Through the middle of a robot's last joint runs a 4 mm bundle of fine wires, which this tube must shield from a hollow shaft turning round it at up to 4,170 rpm, while also keeping the gear's grease out of the wires. The tube is held in an aluminium hub, in a seat 9 mm deep whose floor is the datum; a 12 mm lip seal in the shaft runs on it between 17.5 and 20.5 mm from there, and the shaft, bored 13 mm, ends at 56.5 mm. Beyond, a fixed wall with a 12.5 mm hole reaches from 56.8 to 60 mm, and the tube turns slowly with the hub. Make 800 a year.

The seal sets the outside at 12 mm and rubs at π × 0.012 × 4170 / 60 = 2.6 m/s, so it needs a hard, ground track. I use C45 at 55 HRC. With so thin a wall it is simplest to harden the tube right through and grind the outside afterwards, which also removes distortion.

The bore is 10.4 mm. This gives the 4 mm bundle ample room to twist and leaves a 0.8 mm wall. The seal's drag is slight; the heaviest load on the tube is its press fit. In the aluminium hub this presses on the outside with about 60 MPa, and squeezes the wall with up to 2 × 60 × 12² / (12² − 10.4²) = 480 MPa. Steel of 55 HRC bears over twice that, but soft C45 would yield, so the seat's end must be hardened too.

It is pressed into the hub over the full 9 mm with 0.04 mm of interference, which holds it and closes the grease path. At 58.6 mm long, it runs 2.1 mm past the end of the shaft and into the fixed wall's hole, so the wires never see the fast shaft. Chamfers of 0.2 and 0.3 mm ease the pressing and take the sharp edge off both mouths. They are too short for the shaft's seal, which is slipped on over the free end: its lip wants a lead-in down to about 10 mm, the chamfer stops at 11.4 mm, and the 10.4 mm bore leaves no metal for more. So I have the seal slipped on over a smooth, greased plug, set in the tube's mouth, which widens from 10 mm at its tip to 12 mm where it meets the tube. The shaft's 13 mm bore passes over the plug, which is then drawn out at the shaft's far end, before the fixed wall and the wires are fitted.

CAD program (build123d, mm):

```python
"""Guide tube 17. Pressed into the output hub, it shuts the grease room on the inside and keeps the harness off the input shaft, whose seal runs on it. The floor of its seat is at z = 29, and the tube runs from there toward -z"""

import math
from dataclasses import dataclass, replace
from build123d import *

DOWEL_PLAY = 0.02  # E7, from a stock reamer, in the pieces that slide onto a pair of pressed dowels
PITCH = {2.5: 0.45, 3: 0.5, 4: 0.7, 5: 0.8, 6: 1, 8: 1.25, 10: 1.5, 12: 1.75}
TAP_LEAD = 2  # pitches of thread beyond a screw's tip
COUNTERBORE = {2.5: 5, 3: 6, 4: 7.5, 5: 9, 6: 10.5}
BEARINGS = {"6808": (40, 52, 7), "6807": (35, 47, 7), "6806": (30, 42, 7), "6805": (25, 37, 7), "6804": (20, 32, 7), "6803": (17, 26, 5),
            "6202": (15, 35, 11), "6201": (12, 32, 10), "698": (8, 19, 6), "6902": (15, 28, 7), "6901": (12, 24, 6), "688": (8, 16, 5)}


@dataclass(frozen=True)
class PulleySeat:
    """A key drives the pulley, and a screw in the shaft's end clamps its hub against the front bearing."""

    key: tuple  # DIN 6885 A: width and height, length, depth in the shaft, depth in the hub
    screw: tuple  # thread, length
    washer: tuple  # bore, outside, thickness
    hub: float

    @property
    def recess(self):
        return self.screw[0] + self.washer[2]

    @property
    def thread_depth(self):
        return self.screw[1] - self.washer[2] - DRAW + TAP_LEAD * PITCH[self.screw[0]]


@dataclass(frozen=True)
class PowerSocket:
    plug: str
    amps: float  # a contact
    slot: float  # in the motor's frame
    out: float  # of the frame
    room: tuple  # for the plug: width, depth


@dataclass(frozen=True)
class Motor:
    """z = 0 is the mounting face, and the shaft points to +z."""

    name: str
    frame: float
    stator: float
    rotor: tuple  # outside, bore
    stack: float  # stator length with its end turns
    bearings: tuple  # front, rear
    seat: PulleySeat
    socket: PowerSocket
    pilot: float
    bolts: tuple  # thread, bolt circle
    brake: float  # length
    torque: float  # N m, rated
    holding: float  # N m, brake
    amps: float
    grams: tuple  # stator, rotor, brake
    teeth: tuple  # motor pulley, input shaft
    pitch: int  # of the GT3 belt
    belt: tuple  # length, width
    offset: float  # from the joint's axis
    adapter: float  # radius of the adapter round the joint's axis
    channel: float  # width of the belt channel
    feet: tuple  # thread, x and y of the adapter's screws
    dowel: float
    bridge: tuple  # the arc that parts the adapter's bridge from the motor plate: x, radius
    clamps: tuple  # x and y of the motor plate's two screws

    @property
    def wall(self):
        return BEARINGS[self.bearings[0]][2] + FRONT_LIP

    @property
    def shield(self):
        return BEARINGS[self.bearings[1]][2] + SHIELD_FLANGE

    @property
    def stator_end(self):
        return -self.wall - COIL_GAP - self.stack

    @property
    def shield_end(self):
        return self.stator_end - COIL_GAP - self.shield

    @property
    def frame_end(self):
        return self.shield_end + SHIELD_FLANGE

    @property
    def radial_z(self):
        return self.frame_end + BEARINGS[self.bearings[1]][2] / 2

    @property
    def journal(self):
        return BEARINGS[self.bearings[0]][0]

    @property
    def shaft_end(self):
        return self.journal - 1

    @property
    def pulley_end(self):
        return self.lift - 1

    @property
    def washer_z(self):
        return self.pulley_end - self.seat.recess

    @property
    def brake_circle(self):
        return self.frame - 11

    @property
    def brake_pilot(self):
        return BEARINGS[self.bearings[1]][1] - 2 * BEARING_SHOULDER

    @property
    def dowel_slip(self):
        return self.dowel + DOWEL_PLAY

    @property
    def belt_room(self):
        return self.belt[1] + 4

    @property
    def adapter_height(self):
        return self.belt_room + ROOF

    @property
    def lift(self):
        """From the mounting face to the joint plate."""
        return self.belt_room + MOTOR_PLATE

    def tip_radius(self, wheel):
        return self.teeth[wheel] * self.pitch / (2 * math.pi) - TEETH[self.pitch][0]


SHIELD_FLANGE = 3
FRONT_LIP = 2  # of the frame, before its bearing
DRAW = 0.5  # the shaft's tip and journal end so far short, so that the screw clamps the pulley
COIL_GAP = 2
ROOF = 8.5  # of the motor adapter
MOTOR_PLATE = 9
BEARING_SHOULDER = 1.25
MICRO_FIT = PowerSocket("Micro-Fit 2x2", amps=5, slot=10, out=5.5, room=(7.2, 6.2))
TEETH = {5: (0.57, 3.3, 1.95, 0.5, 1.9), 3: (0.38, 2, 1.15, 0.25, 1.2)}  # 5MGT and 3MGT: pitch line over the tips, groove width and depth, tip radius, belt back
SEAT_7 = PulleySeat(key=(2, 10, 1.2, 1), screw=(3, 8), washer=(3.2, 9, 1), hub=13)
MOTOR_100 = Motor(name="100 W", frame=40, stator=36, rotor=(19, 10.5), stack=32, bearings=("698", "688"), seat=SEAT_7, socket=MICRO_FIT, pilot=18, bolts=(3, 27), brake=16, torque=0.32, holding=0.45, amps=0.9, grams=(145, 45, 95),
                  teeth=(20, 28), pitch=3, belt=(144, 6), offset=35.8, adapter=32, channel=36, feet=(3, 9, 22), dowel=3, bridge=(18.5, 52), clamps=(21, 22))


@dataclass(frozen=True)
class SensorBoard:
    outside: float
    bore: float
    circle: float  # of its two screws, and of the dowels in the sensor's hub


@dataclass(frozen=True)
class Sensor:
    """Hub, four slender spokes and rim; with the link's web behind it."""

    rim: tuple  # outside, inside
    hub: float
    thick: float
    spoke: tuple  # width, how far it runs on into the rim between two slots
    corner: float  # of the windows
    rim_bolts: tuple  # thread, circle, count, first angle
    web: tuple  # thickness, opening
    board: SensorBoard
    from_gear: bool = False  # the rim's screws go in from the gear's side, into threads of the web

    @property
    def slot_end(self):
        """Its centre, along and across the spoke."""
        return self.rim[1] / 2 + self.spoke[1] - self.corner, self.spoke[0] / 2 + self.corner

    @property
    def pad(self):
        return self.rim_bolts[1] + COUNTERBORE[self.rim_bolts[0]]


SMALL_BOARD = SensorBoard(52, 18, 30)
SENSOR_80 = Sensor(rim=(80, 59), hub=38, thick=9.5, spoke=(5.5, 2), corner=2, rim_bolts=(4, 68, 8, 22.5), web=(9, 58), board=SMALL_BOARD)
SENSOR_78 = replace(SENSOR_80, rim=(78, 59), thick=8.5, spoke=(4.5, 2))
SPIGOT = 1.5  # height of a pilot
REGISTER = 2  # depth of a pilot's recess


@dataclass(frozen=True)
class Roller:
    """Crossed roller bearing of the RB series with its own seals; the lip seal in the fixed sleeve is the second."""

    bore: float
    outside: float
    width: float
    pitch: float
    static: float  # kN
    grams: float
    seal: tuple  # shaft, bore, width
    screws: tuple  # of the fixed sleeve: thread, count
    nip: float  # gap between output hub and intermediate ring before the screws draw it shut, which clamps the inner ring with 30 to 60 kN

    @property
    def name(self):
        return f"{self.bore}{self.width}"

    @property
    def bolts(self):
        thread, count = self.screws
        return thread, self.outside + 2 * thread + 1, count, 0

    @property
    def case(self):
        return 2 * self.bolts[1] - self.outside

    @property
    def sleeve(self):
        return self.seal[2] + SEAL_STOP

    @property
    def ring(self):
        return self.sleeve + 1.5


RB_3510 = Roller(35, 60, 10, pitch=46.5, static=9.1, grams=130, seal=(40, 50, 4), screws=(3, 6), nip=0.08)
SEAL_STOP = 1.5


@dataclass(frozen=True)
class Circlip:
    """DIN 471 ring before a wave generator, which the loaded gear draws into its cup."""

    groove: tuple  # diameter, width
    thick: float
    back: float  # radial width
    lug: tuple  # radial width, hole
    nose: float  # of the input shaft, beyond the wave generator


CIRCLIPS = {  # by shaft
    40: Circlip(groove=(37.5, 1.85), thick=1.75, back=4.4, lug=(6, 2.5), nose=6),
    36: Circlip(groove=(34, 1.85), thick=1.75, back=4, lug=(5.6, 2.5), nose=6),
    26: Circlip(groove=(24.9, 1.3), thick=1.2, back=3.1, lug=(4.5, 2), nose=4.5),
    22: Circlip(groove=(21, 1.3), thick=1.2, back=2.8, lug=(4.2, 2), nose=4.5),
}


@dataclass(frozen=True)
class Gear:
    """Cup-type component set in a case of the maker's, with its bearing and sensor. z = 0 is the joint plate's outer face, and the output points to +z."""

    name: str
    ratio: int
    outside: float
    spline: float  # width of the circular spline
    cup: tuple  # diameter, length
    bolts: tuple  # of the circular spline: thread, circle, count, first angle
    bolt_length: float
    hub_bolts: tuple  # from inside the cup, through output hub and intermediate ring, into the sensor
    pilot: float  # of the sensor
    bearings: tuple  # of the input shaft: front, rear
    seals: tuple  # inside and outside the input shaft, each: shaft, bore, width
    tube: tuple  # cable guide: outside, inside
    torque: tuple  # N m: rated, start and stop
    grams: tuple  # circular spline, flexspline, wave generator
    motor: Motor
    roller: Roller
    sensor: Sensor
    collar: float = 4  # of the output hub, between the cup and the bearing

    @property
    def spline_end(self):
        return self.spline - SPIGOT

    @property
    def cam_end(self):
        return self.spline_end + REGISTER

    @property
    def cam_bore(self):
        return self.seals[1][0] - 2

    @property
    def circlip(self):
        return CIRCLIPS[self.cam_bore]

    @property
    def shaft_end(self):
        return self.cam_end + self.circlip.nose

    @property
    def pulley_bore(self):
        return BEARINGS[self.bearings[1]][0] + 2

    @property
    def length(self):
        """To the front of the crossed roller bearing."""
        return self.cup[1] + self.collar + self.roller.width

    @property
    def face(self):
        """Where the next link is bolted on."""
        return self.length + self.roller.ring + self.sensor.thick

    @property
    def web_back(self):
        return self.face + self.sensor.web[0]

    @property
    def back(self):
        """The top of the adapter's bridge."""
        return -PLATE - self.motor.adapter_height

    @property
    def tube_start(self):
        return self.back + sum(LINER) + 0.2


PLATE_RIM = 10  # the edge of a joint plate that shows beside the seam
PLATE = PLATE_RIM + 2.5
LINER = (0.4, 0.8)  # wall and flare of a cable liner that other joints have and this one doesn't; here they only set how far the tube ends short of the fixed wall's far face
MOUTH_CHAMFERS = (0.3, 1)  # at both ends of the cables' bore: in the guide tube, in the sensor
TUBE_SEAT = 9  # depth of the guide tube in the output hub
GEAR_17 = Gear("17", 100, outside=60, spline=6.5, cup=(43, 20), bolts=(3, 54, 16, 11.25), bolt_length=20, hub_bolts=(4, 20.5, 8, 22.5), pilot=13, bearings=("6804", "6803"), seals=((12, 18, 3), (24, 32, 4)),
               tube=(12, 10.4), torque=(31, 70), grams=(65, 20, 45), motor=MOTOR_100, roller=RB_3510, sensor=SENSOR_78)


def chamfered(corners):
    """Points (radius, z) of a turned outline; a corner's third number is its chamfer."""
    points = []
    for k, (r, z, *size) in enumerate(corners):
        for other in (corners[k - 1], corners[(k + 1) % len(corners)]) if size else [None]:
            share = size[0] / math.dist((r, z), other[:2]) if size else 0
            points.append((r + share * (other[0] - r), z + share * (other[1] - z)) if size else (r, z))
    return points


def half_section(corners):
    with BuildSketch(Plane.XZ) as sketch:
        with BuildLine():
            Polyline(chamfered(corners), close=True)
        make_face()
    return sketch.sketch


def guide_tube_section(gear):
    """The chamfer at its start is too short for the shaft's seal, which goes on over a tapered plug set in that mouth."""
    outside, inside, start, end = gear.tube[0] / 2, gear.tube[1] / 2, gear.tube_start, gear.cup[1] + TUBE_SEAT
    return [(inside, end, 0.2), (outside, end, 0.3), (outside, start, 0.3), (inside, start, MOUTH_CHAMFERS[0])]


gear = GEAR_17

with BuildPart() as tube:
    revolve(half_section(guide_tube_section(gear)), Axis.Z)

result = tube.part
```
